- Red emblem on the front of a robot nurse's cap; visitors should recognise it from a few metres.
- The cap is white and has a raised cross there: 28 mm long both ways, arms 7 wide, 1.5 proud. The cross must show in the middle of the emblem.
- Cap surface, from the cross's centre: it leans forward by about 8° as it rises and falls back by about 0.9 at 19 mm to either side. Surface data are available.
- Free height on the cap's front: 25 above the centre and 25 below.
- No load but wiping with disinfectant; no edge for a cloth or fingernail to catch.
- 300 wanted a year.

A disc 38 across frames the 28 mm cross with 5 mm beyond each arm's end, and stays inside the free height.

The white cross comes from the cap itself, so the badge only needs a window for it and one coat of red. The window is 0.3 larger all round, which leaves room for paint and still keeps the badge upright while the adhesive sets.

It follows the cap's curved surface over 0.1 mm of adhesive and is 1.2 thick. Its face then stands 1.3 proud, 0.2 below the cross, so the cross reads clearly. A square rim would be a sharp step 1.3 high, which a cloth or fingernail can catch. So the rim's front edge has a radius of 1 mm. Below it the rim's foot stays upright for 0.2 at the top to 0.5 at the bottom, since the cap leans, and when the badge is glued on, a smoothed bead of adhesive closes that all round.

A flat disc would have to be bent to the curve and would pull at its edges. I print it in PA12 to the right shape, sand it and paint it. At 300 a year that needs no tool.

The model, in FreeCAD:

```python
"""Badge, drawn in its place on the robot: z is the height over the floor, the front faces -y, and the cross's centre is at x = 0, z = 1426."""

import math
import FreeCAD as App
import Part
from FreeCAD import Vector

Y = Vector(0, 1, 0)
Z = Vector(0, 0, 1)
BRIM = [(1366, 0, 95, -83, 102, 2.3), (1400, 0, 99, -86, 105, 2.3), (1430, 0, 103, -91, 107, 2.3), (1464, 0, 104, -94, 109, 2.3)]
BOND = 0.1


def polar(r, angle):
    return (r * math.cos(math.radians(angle)), r * math.sin(math.radians(angle)))


BADGE_Z, BADGE_D, CROSS = 1426, 38, (28, 7)
BADGE_EDGE_R = 1  # leaves no sharp step for a cloth or fingernail


def eased(rows, count):
    """Rows at even steps, on curves that pass through the given ones and never overshoot them."""
    steps = [math.hypot(b[0] - a[0], max(abs(v - u) for u, v in zip(a[1:5], b[1:5]))) for a, b in zip(rows, rows[1:])]
    rates = [[(v - u) / h for u, v in zip(a, b)] for a, b, h in zip(rows, rows[1:], steps)]
    slopes = [rates[0], *([2 * p * q / (p + q) if p * q > 0 else 0 for p, q in zip(a, b)] for a, b in zip(rates, rates[1:])), rates[-1]]
    out = []
    for i in range(count):
        s, k = i * sum(steps) / (count - 1), 0
        while k < len(steps) - 1 and s > steps[k]:
            s, k = s - steps[k], k + 1
        t, h = s / steps[k], steps[k]
        out.append([(1 + 2 * t) * (1 - t) ** 2 * a + t * (1 - t) ** 2 * h * p + t * t * (3 - 2 * t) * b + t * t * (t - 1) * h * q
                    for a, b, p, q in zip(rows[k], rows[k + 1], slopes[k], slopes[k + 1])])
    return out


def superellipse(angle, fullness):
    c, s = polar(1, angle)
    return polar((abs(c) ** fullness + abs(s) ** fullness) ** (-1 / fullness), angle)


def lofted(sections, inset):
    """A solid through level sections of points, moved inward square to its surface."""
    wires = []
    for i, points in enumerate(sections):
        below, above = sections[max(i - 1, 0)], sections[min(i + 1, len(sections) - 1)]
        runs = [points[(k + 1) % len(points)] - points[k - 1] for k in range(len(points))]
        normals = [run.cross(b - a).normalize() for run, a, b in zip(runs, below, above)]
        rise = sum(n.z for n in normals) / len(normals)
        moved = [p - (Vector(n.x, n.y, 0) * ((1 - n.z * rise) / (1 - n.z ** 2)) + Z * rise) * inset for p, n in zip(points, normals)]
        curve = Part.BSplineCurve()
        curve.interpolate(Points=moved, PeriodicFlag=True, Parameters=[float(k) for k in range(len(moved) + 1)])
        wires.append(Part.Wire([curve.toShape()]))
    return Part.makeLoft(wires, True, False, False, 8)


def skin(rows, inset=0, count=20):
    sections = [[Vector(x + half * u, (front + back) / 2 + (back - front) / 2 * v, z) for u, v in (superellipse(angle, n) for angle in range(30, 390, 15))]
                for z, x, half, front, back, n in eased(rows, count)]
    return lofted(sections, inset)


def cross_prism(more=0):
    arm, bar = CROSS[0] / 2 + more, CROSS[1] / 2 + more
    level = Part.makeBox(2 * arm, 70, 2 * bar, Vector(-arm, -120, BADGE_Z - bar))
    upright = Part.makeBox(2 * bar, 70, 2 * arm, Vector(-bar, -120, BADGE_Z - arm))
    return level.fuse(upright).removeSplitter()


outer = skin(BRIM, -1.3, 8)
inner = skin(BRIM, -BOND, 8)
region = Part.makeCylinder(BADGE_D / 2, 70, Vector(0, -50, BADGE_Z), -Y)
opening = cross_prism(0.3)

part = outer.common(region)
front = min(part.Faces, key=lambda f: f.CenterOfMass.y)
part = part.makeFillet(BADGE_EDGE_R, front.Edges)  # the rim's front edge, before the back and the window are cut
part = part.cut(inner)
part = part.cut(opening)

result = part
Part.show(result)
```
